The electronics hatch of a small plastic boat has a bought screw-in ring, which must be sealed to the deck to IP67. Your part lies between the two.

From the hatch's centre: the deck opening is 226 mm across and the ring's flange 272 outside. Six M4 screws on a 248 mm circle pass through both, the first 30° off the fore-and-aft line and the rest every 60°. Each has an O-ring in its countersunk head, which keeps water from running down the screw into the boat. They pull into metal strips under the deck. The deck is a moulded plastic skin, not machined, so its seat is not truly flat, and the ring is plastic too and must not be dished by its screws. Sun, silt and cold water. One per boat, 150 a year.

An uneven seat and a soft ring call for something that fills gaps at low pressure. I use closed-cell EPDM sponge, 4 mm thick, squeezed by 1.3. At that squeeze it presses with about 0.06 MPa. On 17,000 mm² that is 1,020 N, or some 170 N for each screw, which the plastic ring can bear. A solid rubber sheet would need far more to follow the same seat.

The inside matches the 226 opening. The outside is 270, so the edge stays 1 mm under the flange, away from the sun. Six 4.5 mm holes pass the screws.

It is a flat shape, cut from sheet by laser, so 150 a year need no cutting die.

The part in CadQuery (millimetres):

```python
"""Hatch gasket."""

import cadquery as cq

M4_CLEAR = 4.5
HATCH_HOLE = 226
RING_D = 272
RING_CIRCLE = 248
RING_SCREWS = 6
GASKET_T = 4

result = (
    cq.Workplane("XY")
    .circle(RING_D / 2 - 1)
    .circle(HATCH_HOLE / 2)
    .polarArray(RING_CIRCLE / 2, 180 / RING_SCREWS, 360, RING_SCREWS)
    .circle(M4_CLEAR / 2)
    .extrude(GASKET_T)
)
```
